The owner of an irrigation valve sets its flow with this part, which is the adjustable upper stop of the valve's plunger. Heights are from the stop face inside the cover, positive outward.

- Cover: M12 x 1.5 thread from 0 to 22.7, plain 8 mm bore from 26.9 to the tower's top at 40.5. Inside the stop face the room is 16 mm across.
- Travel: 9 mm inward from the stop face, turned by a screwdriver from outside at every setting.
- Plunger: a hollow shaft, 8 mm across, pushes outward on the inner end with up to 1.3 kN.
- It holds a 2.37 mm metering rod on the axis by a 2.41 mm knurl, with 10 mm of the rod inside.
- The chamber behind it is at 10.3 bar. It must seal with a 1.5 mm cord O-ring, and pressure must never be able to drive it out.
- 20,000 a year.

I turn it from C360 brass bar, which threads cleanly. It goes in from inside, and a 15 mm collar, wider than the thread, meets the stop face. Even with a stripped thread it can't leave the cover.

The thread is 16 mm long with its end chamfer. With the stem 9 mm in, nearly 9 mm of full thread is still engaged to carry the plunger's push.

The O-ring groove is 5.5 mm across, which leaves 1.25 mm in the 8 mm bore and squeezes the cord 17 %. It lies 36.5 to 38.5 mm above the stop face. Fully in, that becomes 27.5 to 29.5, still inside the plain bore.

The stem is 52 mm long overall, so its slotted end stands 0.5 mm out of the tower at the lowest setting. A 2.38 mm hole, 10 mm deep, takes the rod: the plain wire slips in and the knurl grips.

The model, in FreeCAD:

```python
"""Flow stem. z = 0 is its inner end and +z points outward; the collar meets the cover's stop face at z = 2."""

import FreeCAD as App
import Part
from FreeCAD import Vector

SLOT_W = 1.5  # width and depth of the screwdriver slot
STEM_D, STEM_PLAY, STEM_L, COLLAR_D, COLLAR_T = 8, 0.08, 52, 15, 2
STEM_THREAD = 12
STEM_THREAD_TOP = 21
STEM_RELIEF_D, STEM_RELIEF_L = 9.7, 3
STEM_GROOVE_Z = 38.5
STEM_GROOVE_D = 5.5
STEM_GROOVE_W = 2
ROD_HOLE_D = 2.38
ROD_GRIP = 10
CHAMFER = 0.5

plain, thread, groove, foot = (STEM_D - STEM_PLAY) / 2, STEM_THREAD / 2, STEM_GROOVE_D / 2, COLLAR_T + STEM_RELIEF_L
relief = STEM_RELIEF_D / 2

profile = Part.makePolygon([
    Vector(0, 0, 0),
    Vector(0, COLLAR_D / 2, 0),
    Vector(0, COLLAR_D / 2, COLLAR_T),
    Vector(0, relief, COLLAR_T),
    Vector(0, relief, foot),
    Vector(0, thread, foot),
    Vector(0, thread, STEM_THREAD_TOP - thread + relief),
    Vector(0, relief, STEM_THREAD_TOP),
    Vector(0, plain, STEM_THREAD_TOP),
    Vector(0, plain, STEM_GROOVE_Z),
    Vector(0, groove, STEM_GROOVE_Z),
    Vector(0, groove, STEM_GROOVE_Z + STEM_GROOVE_W),
    Vector(0, plain, STEM_GROOVE_Z + STEM_GROOVE_W),
    Vector(0, plain, STEM_L - CHAMFER),
    Vector(0, plain - CHAMFER, STEM_L),
    Vector(0, 0, STEM_L),
    Vector(0, 0, 0),
])
stem = Part.Face(profile).revolve(Vector(0, 0, 0), Vector(0, 0, 1), 360)
rod_hole = Part.makeCylinder(ROD_HOLE_D / 2, ROD_GRIP)
slot = Part.makeBox(STEM_THREAD, SLOT_W, SLOT_W, Vector(-STEM_THREAD / 2, -SLOT_W / 2, STEM_L - SLOT_W))

result = stem.cut(rod_hole).cut(slot).removeSplitter()
Part.show(result)
```
